- One of four uprights of a ground stand in which a 30 kg inspection rig is parked by a drone.
- Joints: clamped tees for 25.4 mm tube. Heights are from the ground.
- Foot tee: the post may start at 31 mm, and is clamped from there.
- Lower rail's tee: centred at 305 mm, 56 mm long.
- Top rail's tee: centred at 1,080 mm, 56 mm long. The post must fill it, and may end anywhere up to 1,150 mm; a rubber plug closes it.
- Load: a quarter of the rig's weight, and 100 N sideways at the top rail when the rig swings in. Count the post as held up to the lower tee.
- Carried by hand to the site, left in the rain.
- 400 a year.

The tees settle the outside, so wall and material are what is left to choose. The stand is carried by hand, which favours aluminium: 6061-T6 tube, sawn square.

The side push decides the wall. From the lower tee's upper edge at 333 mm to the top rail there are 747 mm, so 100 N bends the post with 75 N m. A 1.2 mm wall gives a section modulus of 527 mm³ and 142 MPa. A 0.6 mm wall would reach 264 MPa, past the yield of about 240 MPa. The rig's weight adds less than 1 MPa.

The post is 1,076.8 mm long. It starts at the foot tee's seat and ends flush with the top tee at 1,108 mm, so nothing stands above the tee but the plug. It weighs about 265 g.

There are no holes, as the tees grip by clamping. Powder coating protects the surface.

CAD program (FreeCAD, mm):

```python
"""Cage post. z = 0 is its lower end, 31.2 mm above the ground."""

import FreeCAD as App
import Part
from FreeCAD import Vector

TUBE_D = 25.4  # outside diameter, which the tees clamp
TEE_WALL = 3.5
TEE_RUN = 56
TEE_SEAT = 14
RAIL_ZS = (305, 1080)
CAGE_WALL = 1.2
FOOT_Z = TUBE_D / 2 + TEE_WALL + 1
POST_TOP = RAIL_ZS[1] + TEE_RUN / 2
POST_L = POST_TOP - FOOT_Z - TEE_SEAT
d = TUBE_D
wall = CAGE_WALL
length = POST_L

tube = Part.makeCylinder(d / 2, length).cut(Part.makeCylinder(d / 2 - wall, length))

result = tube
Part.show(result)
```
